Design the piece that carries the finger block of a child's prosthetic hand on the front of its palm. Measure from the wrist axis: x forward, y across (thumb side negative), z up.

The palm ends at x 64.9, 86 wide, from z −10 to 35.4. A dovetail slot crosses it at z 13, 25 high at its floor (x 58) and 18 at its neck, open on the thumb side and closed at y 36. An M3 screw comes forward through that floor at y 16, z 13.

The fingers' hub is 70.8 wide and turns on a 4 × 70 dowel at x 83, z 20. A slot 12.8 high in each of its ends, open to the rear, leaves it only y −32.7 to 25.2 round the dowel, and pockets in it let pliers reach the dowel. In the middle, a bar 14 wide and 8.6 high arrives at z 26.5. A 6 mm link drops from it to a crank pin 15.2 below the dowel; the crank's eye has a radius of 4.8, reaches from y −8.4 to 15.4, and has its centre back at x 74.4 when the fingers are shut. The link pulls with up to 240 N. When the hand opens, two horns on the hub press rearward with about 190 N in all at z 32, |y| 8 to 20.5. The dowel must be removable. Volume: 200 a year, in individual sizes.

The link's 240 N reaches this piece through the dowel, so the dowel's seats come first. I print the housing in PLA, standing on its thumb-side cheek, so that the dowel pulls along the layers.

The cheeks stand 71.6 mm apart, which leaves 0.4 mm each side of the hub. Bosses of 12 mm lengthen the seats: one is blind, and the other is shut by an M5 set screw behind the dowel. The far seat holds 5 mm of dowel, as far as the set screw's wider hole, and takes rather more than half the load. At the opening stop the horns' push adds to the link's, about 410 N in all, so this seat sees 230/(4 × 5) = 11.5 MPa.

A dovetail tongue fills the palm's slot, with a brass insert for the lock screw. Its edges are blunted by 0.6 mm, and two windows lighten it. The rear wall is opened for bar and link, and relieved where the crank swings back. Behind the horns, two raised pads stand 0.1 mm from the palm and pass their push straight on to it.

CAD program (CadQuery, mm):

```python
"""Knuckle housing."""

import math
import cadquery as cq

KNUCKLE = (83, 20)  # inside the housing
BAR_Z = 26.5
CRANK, CRANK_LEAD = 15.2, 10  # below the knuckle and so many degrees ahead: square to the link near the pinch
WALL = 1.8
PLAY = 0.3  # round a printed slide
FORK_GAP = 0.3
PIN_LENGTH = 14
SNUG = 0.15  # an upright printed hole shrinks by this
SET_LENGTH = 8
PILOT = 0.85  # the set screw forms its own thread in a hole of this share of its size, and so stays put
INSERT_D, INSERT_LENGTH = 4, 4  # brass heat-set inserts, for the screws that carry load and are undone in service
EYE_R = 4.3  # of bar and link
PALM_FRONT = 64.9
SPINE_Z = 20.2
RAMP_X = 38.2
RAMP_SLOPE = 29
HOUSING_REAR, HOUSING_WALL, WINDOW_HALF = 65.7, 70.4, 35.8
HOUSING_NOSE = [(82, -43, 43, -12.2, 35.2, 3.05, 5.4, 13), (86, -42.4, 42.4, -10.6, 34.8, 3.1, 5.2, 13),
                (89.3, -40.4, 40.4, -6.5, 33.5, 3.4, 4.8, 13), (91.2, -37.4, 37.4, 0, 31, 3.6, 4.5, 13)]
TONGUE_X, TONGUE_NECK_X, TONGUE_Z, TONGUE_NECK, TONGUE_TIP = 58.1, 61.9, 13, 8.9, 13
TONGUE_END = 36  # end stop on the far side
TONGUE_LAND = 0.6  # blunts the dovetail's two edges
HOUSING_WINDOWS = [((-33, -9), (6.5, 19.5)), ((21, 33), (6.5, 19.5))]  # lighten the dovetail
CRANK_RELIEF_Y = -12  # the room for the crank runs out into the near one of them
CHEEK_POCKET = [(73, -4), (83, -4), (86, -1), (86, 10), (83, 13), (73, 13)], 4  # outline and depth
HOUSING_SCREW = (54.4, 16, TONGUE_Z)
KNUCKLE_PIN_D, KNUCKLE_PIN_LENGTH, KNUCKLE_PIN_Y = 4, 70, -39  # ISO 2338
KNUCKLE_SET_D = 5
CHEEK_BOSS_D, CHEEK_BOSS_Y = 12, (-33, 25.5)  # seats of the pin
HORN_Y, HORN_BACKING_Z = (8, 20.5), (25, 31.5)  # the fingers' opening stop, and the pads that pass its push on to the palm
BAR_FORK = (9, 14)
LINK_W = 6
CRANK_EYE = (CRANK * math.sin(math.radians(CRANK_LEAD)), -CRANK * math.cos(math.radians(CRANK_LEAD)))
CRANK_PIN = (KNUCKLE[0] + CRANK_EYE[0], KNUCKLE[1] + CRANK_EYE[1])
FORK_HALF = LINK_W / 2 + FORK_GAP
CRANK_PLUG_Y = PIN_LENGTH / 2
KNUCKLE_PLUG_Y = KNUCKLE_PIN_Y + KNUCKLE_PIN_LENGTH
HOUSING_INSERT = (TONGUE_X, *HOUSING_SCREW[1:])


def oval(half, up, down, n_up, n_down):
    """A closed outline in XY, 2 x half wide. Fullness 2 is an ellipse, 4 nearly square."""
    edges = []
    for high, n in ((up, n_up), (-down, n_down)):
        turns = [k * math.pi / 400 for k in range(1, 400)]
        fine = [cq.Vector(half * math.copysign(abs(math.cos(t)) ** (2 / n), math.cos(t)), high * math.sin(t) ** (2 / n), 0)
                for t in turns]
        fine = [cq.Vector(half, 0, 0), *fine, cq.Vector(-half, 0, 0)]
        run = [0]
        for a, b in zip(fine, fine[1:]):
            run.append(run[-1] + (b - a).Length)
        points = []
        for k in range(1, 12):
            s = run[-1] * k / 12
            i = sum(r <= s for r in run) - 1
            points.append(fine[i] + (fine[i + 1] - fine[i]) * ((s - run[i]) / (run[i + 1] - run[i])))
        ways = [cq.Vector(0, way * math.copysign(run[-1] / 12, high), 0) for way in (1, -1)]
        edges.append(cq.Edge.makeSpline([fine[0], *points, fine[-1]], tangents=ways, parameters=list(range(13)), scale=False))
    return cq.Wire.assembleEdges(edges)


def even(rows, count):
    """Rows at even steps, on curves that pass through the given ones and never overshoot them."""
    pairs = list(zip(rows, rows[1:]))
    steps = [math.hypot(b[0] - a[0], max(abs(v - u) for u, v in zip(a[1:5], b[1:5]))) for a, b in pairs]
    rates = [[(v - u) / h for u, v in zip(a, b)] for (a, b), h in zip(pairs, steps)]
    inner = [[2 * p * q / (p + q) if p * q > 0 else 0 for p, q in zip(a, b)] for a, b in zip(rates, rates[1:])]
    slopes, out = [rates[0], *inner, rates[-1]], []
    for i in range(count):
        s, k = i * sum(steps) / (count - 1), 0
        while k < len(steps) - 1 and s > steps[k]:
            s, k = s - steps[k], k + 1
        t, h = s / steps[k], steps[k]
        out.append([(1 + 2 * t) * (1 - t) ** 2 * a + t * (1 - t) ** 2 * h * p + t * t * (3 - 2 * t) * b + t * t * (t - 1) * h * q
                    for a, b, p, q in zip(rows[k], rows[k + 1], slopes[k], slopes[k + 1])])
    return out


def body(rows, count=24):
    """A smooth solid along x through rows of x, y0, y1, z0, z1, fullness above and below, widest line."""
    wires = []
    for x, y0, y1, z0, z1, above, below, mid in even(rows, count):
        plane = cq.Plane(origin=(x, (y0 + y1) / 2, mid), xDir=(0, 1, 0), normal=(1, 0, 0))
        wires.append(oval((y1 - y0) / 2, z1 - mid, mid - z0, above, below).moved(plane.location))
    return cq.Workplane(obj=cq.Solid.makeLoft(wires))


def block(xs, ys, zs):
    size = [abs(b - a) for a, b in (xs, ys, zs)]
    return cq.Workplane("XY", origin=(min(xs), min(ys), min(zs))).box(*size, centered=False)


def round_y(at, d, ys):
    """A bore or a boss across the hand."""
    return cq.Workplane("XZ", origin=(at[0], max(ys), at[1])).circle(d / 2).extrude(abs(ys[1] - ys[0]))


def lead_in(at, d, y, way, size=0.4):
    """The chamfer at the mouth of a bore across the hand, which opens toward way (1 or -1)."""
    start = cq.Vector(at[0], y - way * (size + 0.2), at[1])
    return cq.Workplane(obj=cq.Solid.makeCone(d / 2 - 0.2, d / 2 + size + 1, size + 1.2, start, cq.Vector(0, way, 0)))


def prism_y(points, ys):
    return cq.Workplane("XZ", origin=(0, ys[1], 0)).polyline(points).close().extrude(ys[1] - ys[0])


def tongue_outline(front):
    """The dovetail between palm and housing, as (x, z)."""
    tip = TONGUE_TIP - TONGUE_LAND
    half = [(front, TONGUE_NECK), (TONGUE_NECK_X, TONGUE_NECK), (TONGUE_X + TONGUE_LAND, tip), (TONGUE_X, tip)]
    return [(x, TONGUE_Z + h) for x, h in half] + [(x, TONGUE_Z - h) for x, h in reversed(half)]


def linkage_way():
    """The tunnel of the bar and the slot of the link, through the housing."""
    front, fork = HOUSING_WALL + 1, BAR_FORK[1] / 2 + FORK_GAP
    tunnel = block((TONGUE_X - 1, front), (-fork, fork), (BAR_Z - EYE_R - PLAY / 3, BAR_Z + EYE_R + 2 * PLAY / 3))
    slope = math.radians(RAMP_SLOPE)
    rear = RAMP_X + WALL / math.sin(slope) - (BAR_Z - EYE_R - SPINE_Z) / math.tan(slope) - 1
    low = BAR_Z - EYE_R - (front - rear) * math.tan(slope)
    slot = prism_y([(rear, BAR_Z), (rear, BAR_Z - EYE_R), (front, low), (front, BAR_Z)], (-FORK_HALF - PLAY, FORK_HALF + PLAY))
    return tunnel.union(slot)


profile = [(HOUSING_REAR, -20), (100, -20), (100, 45), (HOUSING_REAR, 45), *tongue_outline(HOUSING_REAR)]
housing = (
    body([(TONGUE_X - 1, *HOUSING_NOSE[0][1:]), *HOUSING_NOSE])
    .intersect(prism_y(profile, (-50, 50)))
    .cut(block((TONGUE_X - 1, HOUSING_REAR), (TONGUE_END, 50), (-20, 45)))
    .cut(block((HOUSING_WALL, 100), (-WINDOW_HALF, WINDOW_HALF), (-20, 45)))
)

# Lightening
for ys, zs in HOUSING_WINDOWS:
    housing = housing.cut(block((TONGUE_X - 1, HOUSING_WALL + 1), ys, zs).edges("|X").fillet(2))
housing = (
    housing
    .cut(prism_y(CHEEK_POCKET[0], (-WINDOW_HALF - CHEEK_POCKET[1], WINDOW_HALF + CHEEK_POCKET[1])))
    .cut(block((HOUSING_REAR + WALL, HOUSING_WALL + 1), (WALL - WINDOW_HALF, WINDOW_HALF - WALL), (-20, CRANK_PIN[1] - 2)))
)

# Ways for the bar, the link and the crank
housing = (
    housing
    .cut(linkage_way())
    .cut(block((HOUSING_WALL - 2, HOUSING_WALL + 1), (CRANK_RELIEF_Y, CRANK_PLUG_Y + SET_LENGTH + 1), (CRANK_PIN[1] - 2, TONGUE_Z)))
)

# Pads behind the opening stop, and the seat of the insert that locks the dovetail
for s in (-1, 1):
    housing = housing.union(block((PALM_FRONT + 0.1, HOUSING_REAR), [s * y for y in HORN_Y], HORN_BACKING_Z))
housing = housing.cut(cq.Workplane("YZ", origin=HOUSING_INSERT).circle(INSERT_D / 2).extrude(INSERT_LENGTH + 2))

# Seats of the knuckle pin: blind on the thumb side, and shut by a set screw on the other
for s, y in zip((-1, 1), CHEEK_BOSS_Y):
    housing = housing.union(round_y(KNUCKLE, CHEEK_BOSS_D, (y, s * WINDOW_HALF)))
housing = (
    housing
    .cut(round_y(KNUCKLE, KNUCKLE_PIN_D + SNUG, (KNUCKLE_PIN_Y - FORK_GAP, 0)))
    .cut(round_y(KNUCKLE, KNUCKLE_PIN_D, (0, KNUCKLE_PLUG_Y)))
    .cut(round_y(KNUCKLE, PILOT * KNUCKLE_SET_D, (KNUCKLE_PLUG_Y - 0.5, 50)))
    .cut(lead_in(KNUCKLE, KNUCKLE_PIN_D, CHEEK_BOSS_Y[0], 1))
)

result = housing
```
